A surgeon frees the first joint of an operating table's headrest by lifting a hand lever. The lever turns two eccentric cams, which are separate pieces welded to it.

Datum: the cams' pivot; x forward, z up.
- The cams are 6 mm thick with a 9 mm gap between them, and end 24 mm from the pivot. They point forward and 25° down.
- A 12 mm round nut fills the gap at the pivot, runs on through a bore in each cam, and must turn freely.
- An M8 stud passes through the nut, square to the x-z plane. Its end stands 7.65 mm from the pivot, on the side that the lever lifts to.
- The pivot lies in the x-z plane, square to the cams' length. The lever lifts out of that plane through 130°.
- Another link of the headrest stands 115 mm forward of the pivot. The grip must hang down on the pivot's side of it.
- Hand force: 100 N at the grip's end.
- Handled with gloves and disinfected daily; 300 a year.

The lever has to start between the cams and then turn down before the next link. I cut it in one piece from 8 mm stainless 304, with a knee of about 51°. Its front edge stays within 90 mm of the pivot.

A tongue 9 mm wide fills the gap between the cams and sets their spacing. It doesn't line up their bores or set their angle, so they are welded in a jig, on a 12 mm pin through both. It starts 9 mm from the pivot, which leaves 3 mm round the nut. The corner of the stud's end lies √(7.65² + 4²) = 8.6 mm from the pivot, so the tongue swings past it with only 0.4 mm to spare. Just beyond the cams' ends it widens to the full 18 mm.

The tongue is also the weakest place. With 100 N at the tip, the bending lever is 102 mm and the twisting lever 84 mm. On 9 × 8 mm that makes about 106 MPa in bending and 67 MPa in shear, or 160 MPa combined, below the 210 MPa yield.

The end is rounded to 9 mm for the hand, and everything is polished once the cams are on. Left square, the plate's edges could cut a glove, so all edges of the 18 mm wide part are rounded to 1 mm before it is polished. The tongue between the cams stays square, and keeps its full section.

The model, in OpenSCAD:

```openscad
// Bracket lever.

$fn = 96;

LEVER_T = 8;
CAM_GAP = 9;
CAM_TAIL = 24;
BARREL_NUT_D = 12;

joint = [818, 775];
knee = [872, 750];
tip = [898, 645];
width = 18;

half = width / 2;
bend = 14;  // radius of the knee's centreline
edge = 1;   // fillet along the lever's edges

first = knee - joint;
second = tip - knee;
first_angle = atan2(first[1], first[0]);
second_angle = atan2(second[1], second[0]);
turn = first_angle - second_angle;
setback = bend * tan(turn / 2);  // from the knee to either end of its bend
root = CAM_TAIL + 1 + half;

// Cross-section of the lever, with rounded edges.
module section() {
    offset(r = edge)
        square([width - 2 * edge, LEVER_T - 2 * edge], center = true);
}

module round_end() {
    rotate_extrude()
        intersection() {
            section();
            translate([0, -LEVER_T])
                square([width, 2 * LEVER_T]);
        }
}

// A straight piece along x, with round ends about u0 and u1.
module arm(u0, u1) {
    hull()
        for (u = [u0, u1])
            translate([u, 0, 0])
                round_end();
}

module knee_bend() {
    rotate([0, 0, 90 - turn])
        rotate_extrude(angle = turn)
            translate([bend, 0])
                section();
}

// The tongue is welded between the lever's two cams; it stays square.
module tongue() {
    u0 = BARREL_NUT_D / 2 + 3;
    u1 = CAM_TAIL + 2 + half;
    translate([u0, -CAM_GAP / 2, -LEVER_T / 2])
        cube([u1 - u0, CAM_GAP, LEVER_T]);
}

// A clamp lever with one knee, drawn in x and z about its joint.
module make_holder_lever() {
    rotate([90, 0, 0]) {
        rotate([0, 0, first_angle]) {
            tongue();
            arm(root, norm(first) - setback);
            translate([norm(first) - setback, -bend, 0])
                knee_bend();
        }
        translate([first[0], first[1], 0])
            rotate([0, 0, second_angle])
                arm(setback, norm(second));
    }
}

make_holder_lever();
```
